- Couples a servo motor to the hollow input shaft of a cycloidal reducer, on one axis. Three per robot, so 1,800 a year.
- Datum: motor's mounting face, z along the shaft.
- Motor shaft: 24 mm, ends at z = 50, with an 8 mm key and an M8 thread in its end. The motor's own hub ends at z = 7.
- Reducer input: internal splines, module 1.25, 36 teeth, 20°, beginning at z = 62 and running on past z = 110.
- An M8 screw with a 32 mm washer holds the part from its far end, at z = 80.
- Torque: 22 N m at peak, reversing all day, up to 3,200 rpm.
- Runs in gear oil.

The splines begin 12 mm beyond the end of the motor shaft, so the part is a long sleeve with teeth at its tip. It runs from z = 7 to 80, with teeth over the last 20 mm; 18 mm of them engage.

The hub is 40 mm across, just under the 41.9 mm root of the teeth, so the hob runs out freely over it. Above the keyway the hub still has 4.7 mm of wall.

At 22 N m the key carries 22 / 0.012 = 1.8 kN, and all 36 teeth together about 1 kN. Strength is no problem; rubbing under constant reversal is. So it is 16MnCr5, case-hardened to 60 HRC with a tough core.

It is turned, broached for the key, hobbed and hardened. The bore is ground last, because hardening moves it and it has to centre the teeth on the shaft.

The part in build123d (millimetres):

```python
"""Pinion."""

import math
from collections import namedtuple
from build123d import *

CUT = Mode.SUBTRACT


def polar(radius, angle):
    return radius * math.cos(math.radians(angle)), radius * math.sin(math.radians(angle))


HOME = Location()
LEAD = 0.5
SPLINE_M, SPLINE_Z, PINION_HUB, PINION_FROM, PINION_TEETH, PINION_TO = 1.25, 36, 40, 7, 60, 80
Motor = namedtuple("Motor", "square length flange pilot pcd m hole flute shaft shaft_l key way")
BIG = Motor(126, 250, 12, 110, 130, 8, 9, 15, 24, 50, 8, 1)


def turned(profile, at=HOME, mode=Mode.ADD):
    """Revolves an outline of (radius, height) about a place's z."""
    plane = Plane(at)
    with BuildSketch(Plane(plane.origin, plane.x_dir, -plane.y_dir)) as outline:
        Polygon(*profile, align=None)
    revolve(outline.sketch, Axis(plane.origin, plane.z_dir), mode=mode)


def broken(profile, size=LEAD):
    """A turned outline with its outside corners chamfered."""
    points, out = [Vector(*p) for p in profile], []
    sense = sum(a.cross(b).Z for a, b in zip(points, points[1:] + points[:1]))
    for a, p, b in zip(points[-1:] + points[:-1], points, points[1:] + points[:1]):
        u, v = p - a, b - p
        if p.X > 0 and u.cross(v).Z * sense > 0 and abs(u.dot(v)) < 1e-6 and min(u.length, v.length) > 2 * size:
            out += [p - u.normalized() * size, p + v.normalized() * size]
        else:
            out.append(p)
    return [(p.X, p.Y) for p in out]


def hub_keyway(bore, width, depth, start, end):
    with Locations(((bore / 2 + depth) / 2, 0, (start + end) / 2)):
        Box(bore / 2 + depth, width, end - start, mode=CUT)


def tooth_flank(module, teeth, radius, backlash):
    """Half the angle that an involute tooth spans at a radius."""
    pitch, pressure = module * teeth / 2, math.radians(20)
    roll = math.acos(min(pitch * math.cos(pressure) / radius, 1))
    return (math.pi * module / 2 - backlash) / (2 * pitch) + math.tan(pressure) - pressure - math.tan(roll) + roll


def spline_outline(z, grow=0.0):
    radii = [SPLINE_M * (SPLINE_Z / 2 + k) for k in (-1.25, 0, 1)]
    at = lambda r, a: polar(r + grow, math.degrees(a))
    with BuildSketch(Plane.XY.offset(z)) as s:
        with BuildLine():
            step = 2 * math.pi / SPLINE_Z
            for k in range(SPLINE_Z):
                rise, fall, after = ([at(r, (k + j) * step + side * tooth_flank(SPLINE_M, SPLINE_Z, r, -grow)) for r in radii] for j, side in ((0, -1), (0, 1), (1, -1)))
                ThreePointArc(*rise)
                Line(rise[2], fall[2])
                ThreePointArc(*fall)
                Line(fall[0], after[0])
        make_face()
    return s.sketch


PINION_PROFILE = broken([(BIG.shaft / 2, PINION_FROM), (PINION_HUB / 2, PINION_FROM), (PINION_HUB / 2, PINION_TEETH), (SPLINE_M * (SPLINE_Z / 2 + 1), PINION_TEETH),
                         (SPLINE_M * (SPLINE_Z / 2 + 1), PINION_TO), (BIG.shaft / 2, PINION_TO)])
PINION_KEY_DEPTH = 3.3

with BuildPart() as pinion:
    turned(PINION_PROFILE)
    with BuildSketch(Plane.XY.offset(PINION_TEETH)):
        Circle(SPLINE_M * SPLINE_Z)
        add(spline_outline(0), mode=CUT)
    extrude(amount=PINION_TO - PINION_TEETH, mode=CUT)
    hub_keyway(BIG.shaft, BIG.key, PINION_KEY_DEPTH, 0, PINION_TO)

result = pinion.part
```
